Please design the right-hand wall of a lifter's control console, 60 a year. x is forwards, z up from the ground, sideways from the middle.

The console's 2 mm shell ends at 108 right. Its outline has corners at x, z = (-128, 745), (-128, 890), (-45, 890), (45, 1,005), (104, 1,005) and (166, 745); its bends have outer radii of 4, and 2 in the hollow. Your wall covers that end. Behind it a bracket stands up to z = 801, with M8 nuts at (-35, 785) and (25, 785). A doubling plate will lie outside the wall, back from x = 41.

The wall also carries one of two buttons that release the glass. Its hole is 22.3, collar 36, nut 29, and its cap stands 9 proud. The other cap is at x = -30, z = 924, 81 left. One hand must not span them: at least 260 between cap centres.

The outline follows the shell, so the real decision is where the release button goes. It needs to be as far from its fellow as possible, which means low and forwards.

At x = 124, z = 820 the caps are 154 apart lengthwise, 200 sideways and 104 in height: 273 in all, against 260. There is little room to go further. The nut already passes only 4.5 above the bracket, and the collar is about 5 from the sloping front edge. The place is also clear of the doubling plate.

The wall is 2 mm DC01, flat and laser-cut, matching the shell so the edge welds evenly. Its corners are rounded to 4 and 2 where the shell bends, leaving no lip to catch a sleeve. Two 9 mm holes at z = 785 take the M8 screws, with 1 mm of play for the welded console. The doubling plate stiffens that area, so the wall itself can stay thin.

The model, in CadQuery:

```python
"""Right console side, drawn flat: x forwards, y up from the ground (the brief's z), z outwards from the inner face, which lies 108 right of the middle."""

import cadquery as cq

SKIN = 2  # sheet of the console
CLEAR = {3: 3.4, 5: 5.5, 6: 6.6, 8: 9, 10: 11, 12: 13}  # clearance holes by thread
CONSOLE = [(-128, 745), (-128, 890), (-45, 890), (45, 1005), (104, 1005), (166, 745)]
CONSOLE_SCREWS = [(-35, 785), (25, 785)]
PANEL_HOLE = 22.3
CONSOLE_RELEASE = (124, 820)


def corner(x, y):
    return cq.selectors.NearestToPointSelector((x, y, SKIN / 2))


result = (
    cq.Workplane("XY")
    .polyline(CONSOLE)
    .close()
    .extrude(SKIN)
    .edges(corner(*CONSOLE[3]))
    .fillet(2 * SKIN)
    .edges(corner(*CONSOLE[2]))
    .fillet(SKIN)
    .edges(corner(*CONSOLE[1]))
    .fillet(2 * SKIN)
    .faces(">Z")
    .workplane(origin=(0, 0, 0))
    .pushPoints(CONSOLE_SCREWS)
    .hole(CLEAR[8])
    .pushPoints([CONSOLE_RELEASE])
    .hole(PANEL_HOLE)
)
```
